- This ring grips a plastic air tube on a fitting when a nut is tightened by hand.
- Datum: the fitting's shoulder, z = 0, on the tube's axis.
- Tube: PTFE, 10 outside, 8 inside, pushed down to the shoulder.
- Spigot inside the tube: 8.09 diameter, up to z = 9.5.
- Nut: M14 x 1 on the fitting. When tight, its bore above the shoulder is 12.8, narrowing to 12.5 at z = 5.5, then a cone down to 11.4 at z = 8.
- The tube carries air under up to full vacuum, and gets an occasional sideways knock.
- It is slid over the tube by hand before the nut closes.
- Indoor air, 10 to 40 °C.
- One per product, 3,000 a year.

PTFE is slippery and creeps, so the tube needs even pressure all round, backed by the spigot. A ring in PP is soft enough to close under a hand-tightened nut and doesn't cut the tube.

The ring is 7.5 mm high and stands on the shoulder. Its outside runs from 12.7 to 12.5 mm, then tapers over the last 2 mm to match the nut's cone, which presses it both down and inward.

Only the top 2.8 mm of the bore is tight, at 9.91 mm on the 10 mm tube. That is the zone the cone acts on, and the spigot reaches 2 mm beyond it, so the tube can't cave in. Below, the bore opens to 10.2 mm, which keeps the drag low as the ring slides on. Inside and outside both taper in directions that a two-plate mould releases.

CAD program (OpenSCAD, mm):

```openscad
// Locking ring.

$fn = 96;

TUBE_D = 10;
GRIP = 0.09;
RING_D = 12.6;
RING_H = 7.5;

bore = TUBE_D / 2 - GRIP / 2;

// the nut's cone closes it on the tube
rotate_extrude()
    polygon([
        [bore + 0.15, 0],
        [RING_D / 2 + 0.05, 0],
        [RING_D / 2 - 0.05, RING_H - 2],
        [bore + 0.85, RING_H],
        [bore, RING_H],
        [bore, RING_H - 2.8]
    ]);
```
